This foot carries a robot arm for 30 kg loads on a stand, and 60 are needed a year. Heights are from the stand's face. Six M12 screws hold it on a 232 mm circle, the first at 30°, with Ø8 dowels at 118 mm radius at 60° and 240°; it must stay within a 300 mm circle. From above enters the first joint's fixed spigot, Ø184 h7, with its end face at 48 mm. The spigot has twenty-four radial M6 threads at 63 mm, the first at 7.5°, and a Ø6 dowel that stands 8 mm down at 85 mm radius, at 0°. The turning housing above it, Ø208, begins at 72 mm. A rubber band, Ø208 outside and stretched over a Ø204 seat, covers the radial screws from 54 to 71.5 mm. A socket with a Ø17.6 body and four M3 screws on a 20 mm square faces +x, and its cables coil under the spigot at 45 mm radius. The arm tips the foot with up to 1600 N m. Outside, IP54 applies.

The shape is a hollow cone with pockets and a side boss, so at 60 a year I sand cast it in A356 and machine the seats. Tipping loads the worst M12 with 4 × 1600 / (6 × 0.232) = 4.6 kN, which is easy for the screw.

The rim is Ø256, just enough to surround the screw holes. Pockets that flare outward from an 11.5 mm radius give the screw heads a 13 mm thick floor. The cone narrows to Ø208 to meet the housing.

On top, a Ø204 sleeve with a Ø184 H7 bore takes the spigot. Its countersunk radial holes keep the screw heads below the surface. The Ø184 room below leaves space for the cable coil and opens downward for wiring, with a Ø207 recess, 5 mm deep, for a cover.

The socket's boss ends 114 mm from the axis, and the rim is cut back in front of it, so the socket stays inside the foot's outline.

The model, in CadQuery:

```python
"""Base."""

import math
import cadquery as cq

BASE_BAND = 18
SEAM_GAP = 0.5  # between a turning housing and the sleeve and band of its neighbour
EDGE_BREAK = 0.4  # on every cut edge that a hand meets; drawn on rims and holes, and left to the programs on free-form outlines
BASE_D, BASE_RIM, BASE_CONE = 256, 15, 54
FOOT_PCD, FOOT_HOLE, FOOT_BOLTS, FOOT_FLOOR = 232, 13.5, 6, 13  # M12
POCKET_R, POCKET_FLARE = 11.5, 50
FOOT_DOWEL, FOOT_DOWEL_R, FOOT_DOWEL_ANGLES, DOWEL_POCKET_R = 8, 118, (60, 240), 9
BOSS_X, BOSS_W, BOSS_TOP, SOCKET_Z, SOCKET_D, SOCKET_PITCH, SOCKET_FLANGE = 114, 66, 47, 23, 18, 20, 2
BAY_W, BAY_FLARE, BAY_CORNER = 72, 35, 10  # the rim is cut back in front of the socket
BASE_ROOM_D, BASE_ROOM_H = 184, 34
COVER_D, COVER_RECESS, COVER_T, COVER_PCD = 206, 5, 1.52, 196
SMALL_SCREW = (3, 8)
DOWEL_PLAY = 0.1  # round a dowel's free end: the spigot centres a link, and the dowel only clocks it
HEAD_SINK = 0.4
PITCH = {3: 0.5}
CLEARANCE = {6: 6.6}
SUNK_HEAD = {6: (13.44, 4)}  # ISO 10642: head, key
OD = 208
SLEEVE_D, SPIGOT_D, SPIGOT, THROAT_D = 204, 184, 24, 156
SEAM_Z, SEAM_SCREW, SEAM_SCREWS = -9, (6, 20), 24
DOWEL, DOWEL_R = (6, 16), 85
BASE_TOP = BASE_CONE + BASE_BAND


def chamfered(profile):
    """The corners of a turned section (diameter, z); a third number is a chamfer on that corner."""
    corners = []
    for before, (d, z, *chamfer_size), after in zip(profile[-1:] + profile[:-1], profile, profile[1:] + profile[:1]):
        for other in (before, after) if chamfer_size else ():
            step = chamfer_size[0] / math.hypot((other[0] - d) / 2, other[1] - z)
            corners.append((d + (other[0] - d) * step, z + (other[1] - z) * step))
        if not chamfer_size:
            corners.append((d, z))
    return corners


def turned(profile):
    points = [(d / 2, z) for d, z in chamfered(profile)]
    return cq.Workplane("XZ").polyline(points).close().revolve(360, (0, 0, 0), (0, 1, 0))


def around(tool, angles):
    """Copies of a tool, turned about the axis of the base."""
    return cq.Workplane("XY").newObject(
        [tool.val().rotate(cq.Vector(0, 0, 0), cq.Vector(0, 0, 1), angle) for angle in angles]
    )


def tap_depths(m, engaged):
    """Depth of the thread and of its drilled hole for a screw that goes in so far."""
    thread = math.ceil(2 * (engaged + 1.6 * PITCH[m])) / 2
    return thread, thread + math.ceil(4 * PITCH[m]) / 2


def tap_drill(m):
    return round(m - PITCH[m] + 0.001, 1)


def drilled(d, depth):
    return turned([(0, 1), (d, 1), (d, -depth), (0, -depth - 0.3 * d)])


def tapped(m, engaged):
    thread, hole = tap_depths(m, engaged)
    return turned([(0, 1), (m, 1), (m, -thread), (tap_drill(m), -thread), (tap_drill(m), -hole), (0, -hole - 0.3 * tap_drill(m))])


def sunk_mouth(m):
    return SUNK_HEAD[m][0] + 2 * HEAD_SINK


def countersunk(m, depth):
    mouth = sunk_mouth(m)
    return turned([(0, 0.2), (mouth + 0.4, 0.2), (CLEARANCE[m], (CLEARANCE[m] - mouth) / 2), (CLEARANCE[m], -depth - 1), (0, -depth - 1)])


def foot_hole(d):
    """A hole through the foot, with both its edges broken."""
    mouth = d + 2 * EDGE_BREAK
    return turned([(0, 0), (mouth, 0), (d, EDGE_BREAK), (d, FOOT_FLOOR - EDGE_BREAK), (mouth, FOOT_FLOOR), (0, FOOT_FLOOR)])


def foot_angles():
    return [360 * (k + 0.5) / FOOT_BOLTS for k in range(FOOT_BOLTS)]


def base_boss(face_x, bottom=0):
    """The arched boss that carries the socket."""
    start_x = BASE_ROOM_D / 2 - 8
    return (
        cq.Workplane("YZ", origin=(start_x, 0, 0))
        .polyline([(-BOSS_W / 2 - 2, bottom), (BOSS_W / 2 + 2, bottom), (BOSS_W / 2 - 2, BOSS_TOP), (-BOSS_W / 2 + 2, BOSS_TOP)])
        .close()
        .extrude(face_x - start_x)
        .edges("|X").edges(">Z").fillet(22)
    )


# Skin and sleeve
BASE_SKIN = [(BASE_D, 0), (BASE_D - 1, BASE_RIM), (OD, BASE_CONE)]
sleeve_top = BASE_TOP - SEAM_GAP
body = turned([(0, 0), *BASE_SKIN, (SLEEVE_D, BASE_CONE), (SLEEVE_D, sleeve_top, 0.3), (0, sleeve_top)])
broken_rim = turned([(BASE_D - 2 * EDGE_BREAK - 0.4, -0.2), (BASE_D + 0.4, -0.2), (BASE_D + 0.4, EDGE_BREAK + 0.2)])
body = body.cut(broken_rim).union(base_boss(BOSS_X))

# Bay in front of the socket
depth = BASE_D / 2 - BOSS_X
mouth = BAY_W / 2 + depth / math.tan(math.radians(BAY_FLARE))
bay = (
    cq.Workplane("XY")
    .polyline([(BOSS_X, BAY_W / 2), (BOSS_X, -BAY_W / 2), (BOSS_X + depth, -mouth), (BOSS_X + depth, mouth)])
    .close()
    .extrude(BASE_CONE)
    .edges("|Z").edges("<X").fillet(BAY_CORNER)
)
body = body.cut(bay)

# Cover recess, room, throat and spigot bore
recess_d = COVER_D + 1
base_room = turned([
    (0, -1), (recess_d + 2 * EDGE_BREAK, -1), (recess_d + 2 * EDGE_BREAK, 0), (recess_d, EDGE_BREAK), (recess_d, COVER_RECESS),
    (BASE_ROOM_D, COVER_RECESS), (BASE_ROOM_D, BASE_ROOM_H - 4, 4), (THROAT_D, BASE_ROOM_H + 4), (THROAT_D, BASE_TOP - SPIGOT),
    (SPIGOT_D, BASE_TOP - SPIGOT), (SPIGOT_D, BASE_TOP - SEAM_GAP - 0.5), (SPIGOT_D + 2, BASE_TOP), (0, BASE_TOP),
])
body = body.cut(base_room)

# Seam screws and dowel of the sleeve
seam_hole = (
    countersunk(SEAM_SCREW[0], (SLEEVE_D - SPIGOT_D) / 2)
    .rotate((0, 0, 0), (0, 1, 0), 90)
    .translate((SLEEVE_D / 2, 0, BASE_TOP + SEAM_Z))
)
body = body.cut(around(seam_hole, [360 * (k + 0.5) / SEAM_SCREWS for k in range(SEAM_SCREWS)]))
body = body.cut(drilled(DOWEL[0] + DOWEL_PLAY, DOWEL[1] / 2 + 1).translate((DOWEL_R, 0, BASE_TOP - SPIGOT)))

# Pockets over the foot
flare = math.radians(POCKET_FLARE)
apex, spread = POCKET_R / math.sin(flare), math.tan(flare)
vee = (
    cq.Workplane("XY", origin=(FOOT_PCD / 2, 0, FOOT_FLOOR))
    .moveTo(14, -(14 + apex) * spread)
    .lineTo(-POCKET_R * math.sin(flare), -POCKET_R * math.cos(flare))
    .threePointArc((-POCKET_R, 0), (-POCKET_R * math.sin(flare), POCKET_R * math.cos(flare)))
    .lineTo(14, (14 + apex) * spread)
    .close()
    .extrude(BASE_CONE)
)
dowel_pocket = (
    cq.Workplane("XY", origin=(FOOT_DOWEL_R + 10, 0, FOOT_FLOOR))
    .slot2D(20 + 2 * DOWEL_POCKET_R, 2 * DOWEL_POCKET_R)
    .extrude(BASE_CONE)
)
body = body.cut(around(vee, foot_angles())).cut(around(dowel_pocket, FOOT_DOWEL_ANGLES))

# Holes of the foot
body = body.cut(around(foot_hole(FOOT_HOLE).translate((FOOT_PCD / 2, 0, 0)), foot_angles()))
body = body.cut(around(foot_hole(FOOT_DOWEL).translate((FOOT_DOWEL_R, 0, 0)), FOOT_DOWEL_ANGLES))

# Socket and its screws
socket = cq.Workplane("YZ", origin=(BOSS_X, 0, SOCKET_Z)).circle(SOCKET_D / 2).extrude(-(BOSS_X - THROAT_D / 2))
body = body.cut(socket)
socket_screw = tapped(SMALL_SCREW[0], SMALL_SCREW[1] - SOCKET_FLANGE).rotate((0, 0, 0), (0, 1, 0), 90)
for y in (1, -1):
    for z in (1, -1):
        body = body.cut(socket_screw.translate((BOSS_X, y * SOCKET_PITCH / 2, SOCKET_Z + z * SOCKET_PITCH / 2)))

# Screws of the cover
cover_screw = (
    tapped(SMALL_SCREW[0], SMALL_SCREW[1] - COVER_T)
    .rotate((0, 0, 0), (1, 0, 0), 180)
    .translate((COVER_PCD / 2, 0, COVER_RECESS))
)
body = body.cut(around(cover_screw, [45, 135, 225, 315]))

result = body
```
